Right-hand block of a dual syringe pump, 300 a year, exposed to spills. It seats both barrels, holds the lead screw and guides two clamp posts.

Datum: deck, mid-width; x right from the face that takes the barrel flanges. Barrels of 6 to 38 mm lie at y ±36, each pushing right with 147 N. The screw, at z 24, pulls left with 294 N (450 N in a stall) on a 17 x 9 bearing starting at x 2.6. A 21.8 mm pulley follows at x 14.6 to 23.6, fitted from below; its belt uses the deck's 11 x 40 opening at (19.1, −4.5).

Posts of 7.94 mm stand at (15, ±64). Their jaws, 12.5 wide and hollowed 1.5 deep over the barrel, reach y ±30, must meet the thinnest barrel and, turned aside, clear a 38.5 high pusher. Rails, 9 x 6.5, end at x 9, y ±48. M4 deck holes: (6 and 24, ±56.5); for the motor's bracket (17, −40), (17, 22).

Barrels push this block one way and the screw pulls it the other, so both loads meet in one piece of 6061, milled to 30 x 142 x 39.5 mm and anodised.

Two 90 degree V seats, with roots at z 19, centre every barrel. A slot 13.5 mm wide with its floor at z 23.5 lets the jaws down: a 6 mm barrel's top is at 26.2, and the jaw's hollow takes its underside down to 24.7. The block's top is 1 mm above the pusher, so a parked jaw clears it.

The bearing goes in from the flange side. The pull bears on a circlip in a 17.8 mm groove: 450 N on 21.9 mm² is 21 N/mm².

The pulley's pocket is cut from below, 37 mm deep, under a 2.5 mm roof. A recess 1.4 mm deep round the belt's opening takes a foam seal.

Each post's 10 mm bore takes two bushes, with an O-ring groove at the deck. Keyways 9.05 mm wide hold the rails in line.

The part in build123d (millimetres):

```python
"""Holder, standing on the deck. Here x 0 is the block's middle, 15 mm right of the flange face.

HOLDER_X, BEARING_X, PULLEY_X and BELT_X count from the middle of the pump instead.
"""

from build123d import *

AXIS_H = 24
BLOCK_L = 142
EDGE = 0.3
UPRIGHT_R = 0.5
RECESS_H = 8
M4_DEEP, M4_DRILL, M4_DRILL_DEEP = 12, 3.3, 14.5
HOLDER_X, HOLDER_W, HOLDER_H = 82, 30, 39.5
SEAT_Y, VEE_Z = 36, 19  # 90 degree seats
RELIEF_W, RELIEF_DEEP = 2.4, 0.5  # a groove in each seat's root takes the cutter's tip
SLOT_W, SLOT_Z, SLOT_END, SLOT_R = 13.5, 23.5, 27.5, 4.5
POST_Y = 64
BUSH_D = 10
GROOVE_D = 12.4
GROOVE_DEEP = 0.8
HOLDER_SCREWS = [(x, y) for x in (-9, 9) for y in (-56.5, 56.5)]
POCKET, POCKET_R, POCKET_DEEP = (11, 31), 4.5, 37
BELT_SLOT, BELT_SLOT_Y, BELT_SLOT_DEEP = (11, 40), -4.5, 20
GASKET_W = 2.8
GASKET_PLAY = 0.2
GASKET_DEEP = 1.4
CLIP_D = 17.8
CLIP_GROOVE = 1.1
CLIP_LAND = 1.5
LOCK_NUT_CLEAR = 14
RAIL_Y = 48
RAIL_W = 9
KEY_W = RAIL_W + 0.05
KEY_H = RECESS_H
HOLDER_KEY = 12.5
HOLDER_KEY_R = 3.2
FIXED_BEARING = (17, 9, 9)
LOCK_NUT_T = 3
BEARING_X = HOLDER_X - HOLDER_W / 2 + CLIP_LAND + CLIP_GROOVE  # the bearing's left face
PULLEY_X = BEARING_X + FIXED_BEARING[1] + LOCK_NUT_T
FACE_L = 9
BELT_X = PULLEY_X + FACE_L / 2
BRACKET_Y = -9
BRACKET_SCREWS = [(2, BRACKET_Y + y) for y in (-31, 31)]  # into the holder
ON = (Align.CENTER, Align.CENTER, Align.MIN)
UNDER = (Align.CENTER, Align.CENTER, Align.MAX)


def round_belt_slot(margin):
    with BuildSketch() as outline:
        RectangleRounded(*[size + 2 * margin for size in BELT_SLOT], POCKET_R + margin)
    return outline.sketch


def tapped_from_below(places):
    """Blind M4 holes, as tools to subtract."""
    with BuildPart() as holes:
        with Locations(places):
            Cylinder(2, M4_DEEP, align=ON)
            Cylinder(M4_DRILL / 2, M4_DRILL_DEEP, align=ON)
    return holes.part


inner, vee, belt = Plane.ZY.offset(HOLDER_W / 2), HOLDER_H - VEE_Z, BELT_X - HOLDER_X
with BuildPart() as holder:
    Box(HOLDER_W, BLOCK_L, HOLDER_H, align=ON)
    fillet(holder.edges().filter_by(Axis.Z), UPRIGHT_R)
    chamfer(holder.edges().group_by(Axis.Z)[-1], EDGE)
    with BuildSketch(Plane.YZ):
        with Locations((-SEAT_Y, VEE_Z), (SEAT_Y, VEE_Z)):
            Polygon((0, 0), (vee, vee), (-vee, vee), align=None)
            with Locations((0, -RELIEF_DEEP)):
                Rectangle(RELIEF_W, RELIEF_W, align=(Align.CENTER, Align.MIN))
    extrude(amount=HOLDER_W / 2, both=True, mode=Mode.SUBTRACT)
    with BuildSketch(Plane.XY.offset(SLOT_Z)):  # the jaws sink into these to reach thin barrels
        with Locations((0, -BLOCK_L / 2), (0, BLOCK_L / 2)):
            RectangleRounded(SLOT_W, BLOCK_L - 2 * SLOT_END, SLOT_R)
    extrude(amount=HOLDER_H, mode=Mode.SUBTRACT)
    with Locations((0, -POST_Y), (0, POST_Y)):
        Hole(BUSH_D / 2)
        Cylinder(GROOVE_D / 2, GROOVE_DEEP, align=ON, mode=Mode.SUBTRACT)
    with BuildSketch():  # keyways for the size 9 rails
        with Locations((-HOLDER_W / 2, -RAIL_Y), (-HOLDER_W / 2, RAIL_Y)):
            RectangleRounded(2 * HOLDER_KEY, KEY_W, HOLDER_KEY_R)
    extrude(amount=KEY_H, mode=Mode.SUBTRACT)
    with BuildSketch():
        with Locations((belt, 0)):
            RectangleRounded(*POCKET, POCKET_R)
    extrude(amount=POCKET_DEEP, mode=Mode.SUBTRACT)
    for margin, depth in (0, BELT_SLOT_DEEP), (GASKET_W + GASKET_PLAY, GASKET_DEEP):
        extrude(Pos(belt, BELT_SLOT_Y) * round_belt_slot(margin), amount=depth, mode=Mode.SUBTRACT)
    with Locations(inner * Pos(AXIS_H, 0)):  # H7 seat of the 30/6 bearing, room for its nut, circlip groove
        CounterBoreHole(LOCK_NUT_CLEAR / 2, FIXED_BEARING[0] / 2, CLIP_LAND + CLIP_GROOVE + FIXED_BEARING[1], HOLDER_W / 2 + belt)
        with Locations((0, 0, -CLIP_LAND)):
            Cylinder(CLIP_D / 2, CLIP_GROOVE, align=UNDER, mode=Mode.SUBTRACT)
    add(tapped_from_below(HOLDER_SCREWS + BRACKET_SCREWS), mode=Mode.SUBTRACT)

result = holder.part
```
